A safety scanner has to look out of a robot's flank and 12° down to the floor. It sits in a window of the steel side wall, and this part holds it there.

Positions are from the middle of the wall's screw pattern, on the wall's outer face:

- wall nuts M5, 126 mm apart across and 28 mm in height;
- window 104 wide and 100 high, its middle 19 above the datum;
- scanner case 80 wide and 50 high. The middle of its back lies 43 inside the wall's outer face and 14 above the datum, leaning with the 12° tilt;
- four M4 threads in that back, 44 across and 24 in height, about a point 5 above its middle. A 22 mm square plug sticks out at the same point.

The scanner weighs 0.67 kg and sees bumps of 2 g. The angle must come right without adjustment. Scanner and holder go in together from outside. 200 a year.

The load is only 0.67 × 9.81 × 2 = 13 N, so the angle decides the shape. One strip of 2 mm S235, 50 high, is laser-cut and folded into a stirrup: two feet, two cheeks and a back.

The 12° lies in the cheeks, which are cut as wedges. The feet lie flat on the wall while the back leans, and the angle is that between each cheek's two folds, with no shims or slots. No outer edge of the blank runs parallel to the back's folds, so the laser also marks the fold lines for the press brake.

The stirrup is 92 wide outside. That leaves 4 each side of the scanner and 6 each side in the window, so the two pass in together. The feet reach 27 further out and bear on the wall's outer face, with 5.5 holes for the M5 screws.

The back has four 4.5 holes and a 26 mm square opening, which gives the 22 plug 2 all round. The feet are folded first.

The model, in CadQuery:

```python
"""Scanner stirrup. Holds a scanner by its back in a window of the side wall; its wedge-shaped cheeks give the tilt. Its x points up and its z into the robot; the origin is the middle of the screw pattern on the feet's outer face, 2 outside the wall's outer face."""

import cadquery as cq

SHEET = 3
LIGHT_SHEET = 2
WALL_Y = 445
SCANNER, SCAN_PLANE, SCANNER_PLUG_Z, SCANNER_BACK_HOLES = (80, 80, 50), 68, 30, (44, 24)
FLANK_SCANNER, SCAN_TILT = (290, 453, 224), 12  # the centre of its scan
STIRRUP, STIRRUP_FOOT, STIRRUP_SCREWS, STIRRUP_Z = 92, 28, (126, 28), 176
CLEAR = {3: 3.4, 4: 4.5, 5: 5.5, 6: 6.6, 8: 9, 12: 13.5}


def way_out(place, *points):
    return [(place * cq.Location(p)).toTuple()[0] for p in points]


FLANK_SCANNER_AT = (
    cq.Location(FLANK_SCANNER)
    * cq.Location((0, 0, 0), (1, 0, 0), -SCAN_TILT)
    * cq.Location(cq.Plane((0, 0, -SCAN_PLANE), (0, 1, 0), (0, 0, -1)))
)
STIRRUP_AT = cq.Location(
    cq.Plane((FLANK_SCANNER[0], WALL_Y + SHEET + LIGHT_SHEET, STIRRUP_Z), (0, 0, 1), (0, -1, 0))
)
STIRRUP_BACK = (
    STIRRUP_AT.inverse
    * FLANK_SCANNER_AT
    * cq.Location(cq.Plane((-SCANNER[0] / 2, 0, -SCANNER[2] / 2), (0, 0, -1), (-1, 0, 0)))
)

t, half = LIGHT_SHEET, SCANNER[2] / 2
y, leg = (STIRRUP - t) / 2, 4 * t
plug_x = SCANNER_PLUG_Z - half
cheek = [(half, leg), (-half, leg), *[(p[0], p[2]) for p in way_out(STIRRUP_BACK, (-half, 0, -leg), (half, 0, -leg))]]

# The back, flat on its own plane, with its two flanges bent down
inside = (
    cq.Workplane("XY", origin=(0, 0, -leg))
    .box(2 * half, STIRRUP - 2 * t, leg, centered=(True, True, False))
    .edges("|X and >Z")
    .fillet(t)
)
window = (
    cq.Workplane("XY", origin=(plug_x, 0, 0))
    .box(26, 26, t, centered=(True, True, False))
    .edges("|Z")
    .fillet(3)
)
back_holes = (
    cq.Workplane("XY", origin=(plug_x, 0, 0))
    .rarray(*SCANNER_BACK_HOLES[::-1], 2, 2)
    .circle(CLEAR[4] / 2)
    .extrude(t)
)
back = (
    cq.Workplane("XY", origin=(0, 0, -leg))
    .box(2 * half, STIRRUP, leg + t, centered=(True, True, False))
    .edges("|X and >Z")
    .fillet(2 * t)
    .cut(inside)
    .cut(window)
    .cut(back_holes)
)

# One side: a bent foot and its wedge-shaped cheek
foot = (
    cq.Workplane("YZ")
    .moveTo(y - t / 2, leg)
    .lineTo(y - t / 2, 2 * t)
    .tangentArcPoint((2 * t, -2 * t))
    .lineTo(y + STIRRUP_FOOT, 0)
    .lineTo(y + STIRRUP_FOOT, t)
    .lineTo(y + t / 2 + t, t)
    .tangentArcPoint((-t, t))
    .lineTo(y + t / 2, leg)
    .close()
    .extrude(half, both=True)
)
side = (
    cq.Workplane("XZ", origin=(0, y, 0))
    .polyline(cheek)
    .close()
    .extrude(t / 2, both=True)
    .union(foot)
)

screws = cq.Workplane("XY").rarray(*STIRRUP_SCREWS[::-1], 2, 2).circle(CLEAR[5] / 2).extrude(t)

stirrup = (
    cq.Workplane(obj=back.val().moved(STIRRUP_BACK))
    .union(side)
    .union(side.mirror("XZ"))
    .cut(screws)
)

result = stirrup
```
